Four of these (800 a year) stand across a robot's deck and hold up two 4 mm aluminium saddles that carry a mast and a camera head; a push on the mast can put 0.9 kN on one rib. Above the 350 mm wide deck plate, taken as z 0, the saddle's flat underside lies at z 63.4, and its sides slope down at 41.6° from 111 mm either side of the middle. A sonar module 150 mm wide and 18 mm high, centred at z 41.4, must draw out through the rib with leads on both sides of it, and its cover is held by M3 screws 122 mm either side of the middle at z 37.4.

A rib on edge carries the load straight down to the plate, so flat 4 mm 5052 will do, laser-cut and welded under the saddle and onto the deck. Its outline follows the saddle's underside. At the foot it stops at the plate's 350 mm width, with short upright ends about 6 mm high.

The window is 212 × 26 mm. That gives the module 4 mm above and below, and 31 mm at each side for leads. The M3 holes are tapped in the sheet, 16 mm outside the window.

Only 9 mm of rib remains above the window. This is the weakest place, and it counts on the saddle welded along it to share the bending. A proof load on the mast should confirm it. All four ribs are cut alike, though only the two next to the hatch carry covers.

The model, in FreeCAD:

```python
"""Deck rib. The sonar hub and its leads pass its window.
Drawn flat: X runs across the deck, Y is the height above the ground, and Z the sheet's thickness. The deck plate's top, the brief's z 0, lies at y = 380.6"""

import math

import FreeCAD as App
import Part
from FreeCAD import Vector

HULL_Y = 175
RIM_Z = 370
RIM_T = 6
HUB_Z = 422
HUB_WINDOW = (212, 26)
DECK_Z, DECK_TOP = 370, 450
DECK_Y = 203
TOP_Y = 113
HOOD_T = 2
SADDLE_T = 4
DECK_T = 3
GASKET_SET = 1.6
PLATE_Z = RIM_Z + RIM_T + GASKET_SET


def grid(xs, ys):
    return [(x, y) for x in xs for y in ys]


def both(*values):
    return [side * v for v in values for side in (-1, 1)]


SLOPE = math.atan2(DECK_TOP - DECK_Z, DECK_Y - TOP_Y)


def slope_y(z, inset=0):
    """Half the deck's width at z, on a face that lies inset under its skin."""
    return DECK_Y - (z - DECK_Z) / math.tan(SLOPE) - inset / math.sin(SLOPE)


HOOD_END_SCREWS = grid(both(122), [418])


def upright_edges(shape):
    return [e for e in shape.Edges if e.BoundBox.ZLength > SADDLE_T / 2]


def rounded(width, height, r):
    box = Part.makeBox(width, height, SADDLE_T, Vector(-width / 2, -height / 2, 0))
    return box.makeFillet(r, upright_edges(box))


low, top, inset = PLATE_Z + DECK_T, DECK_TOP - HOOD_T - SADDLE_T, HOOD_T + SADDLE_T
knee = low + (slope_y(low, inset) - HULL_Y) * math.tan(SLOPE)
corners = [
    (-HULL_Y, low),
    (HULL_Y, low),
    (HULL_Y, knee),
    (slope_y(top, inset), top),
    (-slope_y(top, inset), top),
    (-HULL_Y, knee),
]
profile = Part.makePolygon([Vector(x, y, 0) for x, y in corners + corners[:1]])
rib = Part.Face(profile).extrude(Vector(0, 0, SADDLE_T))
rib = rib.makeFillet(7, [e for e in upright_edges(rib) if e.CenterOfMass.y > top - 0.01])

window = rounded(*HUB_WINDOW, 8).translated(Vector(0, HUB_Z, 0))
screws = [Part.makeCylinder(3 / 2, SADDLE_T, Vector(x, y, 0)) for x, y in HOOD_END_SCREWS]
rib = rib.cut([window] + screws)

result = rib
Part.show(result)
```
